- A sliding pad on top of a telescopic boom section's tail. It bears upward against the inside of the outer section's roof.
- Seat: a steel block 24 mm wide and 80 long, with two M5 threads on its centre line, 25 mm either side of the middle. A shim lies on it.
- From the shim's top to the roof there is 6.5 mm. Leave 0.5 mm of play.
- Countersunk M5 × 16 screws, head 11.2 mm, must never touch the roof, even when the pad has worn by 1 mm.
- Load: up to about 9.5 kN on each pad, with the boom fully out and 550 kg on the hook.
- Slides 1,050 mm at 50 mm/s, greased, outdoors.
- 200 a year.

The pad must slide on painted steel with little grease and wear before the boom does. Acetal does that and takes up hardly any water, so it keeps its thickness in the rain. I cut it by laser from 6 mm sheet, which leaves the 0.5 mm of play.

It is 80 mm long like its seat and 20 mm wide, 2 mm inside the seat's edge on each side. Less the two countersinks, about 1,280 mm² bears, so 9.5 kN makes 7.4 MPa. At this slow speed acetal stands that.

The screws set the countersink. It opens to 14.2 mm, and an 11.2 mm head then lies 1.5 mm under the face, so 1 mm of wear still leaves it clear. Either side of the countersink 2.9 mm of pad remains. The corners are rounded to 3 mm.

CAD program (CadQuery, mm):

```python
"""First top pad."""

import cadquery as cq

CLEAR = {3: 3.4, 4: 4.5, 5: 5.5, 6: 6.6, 8: 9, 10: 11, 12: 13.5, 16: 17.5}  # ISO 273, medium
SUNK_HEAD = {5: (11.2, 3), 8: (17.92, 5)}  # ISO 10642: head, key
TOP_PLAY = 0.5
WALLS = (5, 5, 4)
TOPS = (194, 168, 136)
TOP_PAD, TOP_PAD_SCREWS, TOP_PAD_SINK = (20, 80), [(0, -25), (0, 25)], 1.5  # the screws' heads lie so far under its face
PAD_SEAT_T = 12
PAD_SHIM_T = 2.5
TOP_PAD_TS = [TOPS[k] - WALLS[k] - TOP_PLAY - TOPS[k + 1] - PAD_SEAT_T - PAD_SHIM_T for k in (0, 1)]
COUNTERSINK = SUNK_HEAD[5][0] + 2 * TOP_PAD_SINK


def make_top_pad(thickness):
    return (
        cq.Workplane("XY")
        .box(*TOP_PAD, thickness, centered=(True, True, False))
        .edges("|Z")
        .fillet(3)
        .faces(">Z")
        .workplane(origin=(0, 0, thickness))
        .pushPoints(TOP_PAD_SCREWS)
        .cskHole(CLEAR[5], COUNTERSINK, 90)
    )


result = make_top_pad(TOP_PAD_TS[0])
```
